Design the lower half of the magnetic ring in a 1000/5 A split current transformer, 50 Hz. It carries the coil and meets an upper half at two poles. Use the plane of the poles as datum.

The upper half's poles are each 6.9 x 25 mm, with their inner faces 46.2 mm apart. Expect up to 1.4 T at 1200 A in the ring. The air gap at each pole must stay under 15 µm, since it sets the ratio error. The coil's bobbin is 43.2 mm long with a bore of 25.6 x 7.5 mm. Its flanges rise 18.05 mm above the top of that bore, and a deck needs them to end 16.05 mm below the datum. The half is held down in a plastic seat by its lower corners. It works in dry air, next to a winding at about 119 °C. We need 20,000 a year.

At 1.4 T ferrite would be saturated, so this is silicon steel. I wind grain-oriented strip into a ring, because the flux then follows the grain round the corners, and anneal, impregnate and cut it. Grinding and lapping the poles brings the gap down, and each half stays with its partner.

The section is 6.9 x 25 mm, to match the upper poles. The inside of the yoke lies 34.1 mm below the poles, which is the 16.05 and 18.05 mm the coil needs, so the whole U is 41 mm high. Inner corners have a radius of only 1.5 mm. That leaves 43.2 mm of straight yoke between legs 46.2 mm apart, exactly the bobbin's length. The outer corners follow at 8.4 mm and rest in the seat.

The part in CadQuery (millimetres):

```python
"""Lower core, drawn upside down: the poles lie on z = 0 and the yoke is above them."""

import cadquery as cq

CORE_IN = 23.1
CORE_W = 25
CORE_BUILD = 6.9  # burden and leakage flux make 1.2 T in the upper half's yoke at the rated current and 1.4 T at 120 %
LOWER_R = 1.5
LOWER_H = 41
CORE_OUT = CORE_IN + CORE_BUILD
stock = 0
height = LOWER_H
radius = LOWER_R

window = (
    cq.Workplane("XY", origin=(0, 0, -stock))
    .box(2 * CORE_IN, CORE_W, height - CORE_BUILD + stock, centered=(True, True, False))
    .edges("|Y and >Z")
    .fillet(radius)
)

core = (
    cq.Workplane("XY", origin=(0, 0, -stock))
    .box(2 * CORE_OUT, CORE_W, height + stock, centered=(True, True, False))
    .edges("|Y and >Z")
    .fillet(radius + CORE_BUILD)
    .cut(window)
)

result = core
```
